A drilling boom swings ±40° about an upright pin, which is held above and below by two like lugs on a base plate.

- The pin is 80 mm in diameter. Its axis is 130 mm in front of the plate's face.
- The plate is 480 mm wide and 690 high. The swinging link between the lugs, with its bushes and shims, takes up 590 of that height.
- Shims, 120 mm across, bear on the lugs' inner faces.
- Worst loads: the upper lug is pulled away from the plate with 250 kN, and the lower one is pressed towards it with 550 kN.
- The two bores must line up after the lugs are fixed.
- Wet, gritty surroundings. Four lugs per machine, 160 a year.

The height left over is 690 - 590 = 100 mm, so each lug can be 50 mm thick. I use all of it, because the pin's pressure depends on it: 550,000 / (80 × 50) = 137 MPa, which S355 bears.

The outline is a round eye of 95 mm radius that widens in straight lines to a root of 320 mm on the plate. The eye leaves 55 mm of steel round the pin. Its net section is 110 × 50 mm, so the 250 kN pull makes 45 MPa. It also gives the 120 mm shims a full seat. The wide root spreads the weld and resists side loads as the boom swings.

Flame cutting suits this thickness. The bore is drilled first and reamed to 80 mm in line with its partner after welding, since welding moves it.

The part in OpenSCAD (millimetres):

```openscad
// Base lug.

$fn = 192;

BASE_X = -130;
BASE_Y = 160;
BASE_LUG_T = 50;
BASE_PIN = 80;
BASE_LUG_R = 95;
eps = 0.01;

difference() {
    linear_extrude(BASE_LUG_T, center = true)
        hull() {
            circle(BASE_LUG_R);
            polygon([[0, 0], [BASE_X, BASE_Y], [BASE_X, -BASE_Y]]);
        }
    cylinder(d = BASE_PIN, h = BASE_LUG_T + 2 * eps, center = true);
}
```
